- Holds a robot's table at a fixed distance from a neighbouring station.
- Fits between two parallel end plates whose facing sides are 820 mm apart. Each plate is 110 x 60 mm, with its 110 mm side level.
- M10 bolt heads, 16 mm across, sit on both plates, 40 mm to each side of the bar's centre line along the 110 mm side. Keep them clear.
- Force along the bar: 3.5 kN, push or pull.
- It lies about 130 mm above the floor, level, and people will step on it: allow 1 kN at mid-length.
- Indoor hall with dust and wet cleaning of the floor.
- Yearly need: 800.

The force along the bar is small for any steel section of this length. A boot on the middle decides: 1 kN on 820 mm gives 205 N m.

S235 box section of 50 x 40 mm with a 4 mm wall, its 40 mm side upright, sees about 29 MPa from that. The 3.5 kN adds about 6 MPa, and buckling is far off. A flat bar would be as strong in tension but would bend underfoot.

The 50 mm side lies along the line of the bolts and leaves 7 mm to each head. The 40 mm side leaves 10 mm of plate above and below for the weld.

The bar is sawn square at 820 mm and has no holes. The end plates are welded on and close its ends but for a 10 mm hole in each, and the whole is painted.

The part in OpenSCAD (millimetres):

```openscad
// Tie bar, drawn standing on one end: z runs along it from z = 0. Fitted, it lies level with y upright.

$fn = 96;

TIE = [50, 40];
TUBE_WALL = 4;
TUBE_R = 6;
TIE_L = 820;
eps = 0.01;

module oblong(w, h, r) {
    offset(r = r) square([w - 2 * r, h - 2 * r], center = true);
}

module tube(size, length, wall, r) {
    difference() {
        linear_extrude(height = length)
            oblong(size[0], size[1], r);
        translate([0, 0, -eps])
            linear_extrude(height = length + 2 * eps)
                oblong(size[0] - 2 * wall, size[1] - 2 * wall, r - wall);
    }
}

tube(TIE, TIE_L, TUBE_WALL, TUBE_R);
```
